A hydraulic piston must stop at a point that the fitter sets with a screw from outside. This part stands between the two and keeps the oil in.

- It slides in a honed bore of 28 mm. From the piston's stopping point to the mouth of the bore there are 17 mm.
- On the inner side is the piston's flat end, 23 mm across, and oil at up to 343 bar.
- On the outer side is an M20 set screw, ISO 4026, with a flat end of 15 mm, in air. Its thread must stay dry.
- With oil pressure and piston together, the screw holds 59 kN.
- It moves only when the stop is set.
- Mineral oil up to 95 °C.
- 3,000 a year.

The smallest contact decides the material. 59 kN on the screw's 15 mm end is 334 MPa. Normalised C45 yields at about 305 MPa in plain compression, but here the wider plug confines the steel under the screw. Counting only what lies within the groove's floor, 23.3 mm across, the contact bears about 305 × (1 + ln(23.3 / 15)) = 439 MPa before it gives way, so that C45 bears the load without hardening. It is a short plug, turned from bar in two chuckings.

The length is 14 mm, so it stays wholly inside the bore at its set position. Outside it is 27.92 mm, with 1 mm chamfers that help it past the mouth.

An O-ring of 3 mm cord seals it. At 343 bar the rubber would creep into the gap on the dry side, so the groove is 5.45 mm wide and also takes a 1.4 mm back-up ring toward the screw. The groove's floor, 23.3 mm across, leaves 427 mm² of steel, and the full load makes 138 MPa there. The ends are flat and plain: the screw pushes and never has to pull.

The part in OpenSCAD (millimetres):

```openscad
// Small stopper.

$fn = 96;

STOPPER_LENGTH = 14;
SMALL_ROOM_D = 28;
SMALL_RING = [23, 3];  // inner diameter and thickness
SQUEEZED = 0.78;
GROOVE_WIDTH = 1.35;
STOPPER_RING_Z = 7.5;
BACKUP_WIDTH = 1.4;

// A diameter with a chamfer at each end.
module land(d, start, end, edge = 0.5) {
    polygon([
        [0, start],
        [d / 2 - edge, start],
        [d / 2, start + edge],
        [d / 2, end - edge],
        [d / 2 - edge, end],
        [0, end]
    ]);
}

// Its groove takes an O-ring and, on the screw's side, a back-up ring.
module stopper(bore, ring) {
    d = bore - 2 * SQUEEZED * ring[1];
    half = GROOVE_WIDTH * ring[1] / 2;
    start = STOPPER_RING_Z - half - BACKUP_WIDTH;
    end = STOPPER_RING_Z + half;

    rotate_extrude()
        difference() {
            land(bore - 0.08, 0, STOPPER_LENGTH, 1);
            translate([d / 2, start])
                square([d, end - start]);
        }
}

stopper(SMALL_ROOM_D, SMALL_RING);
```
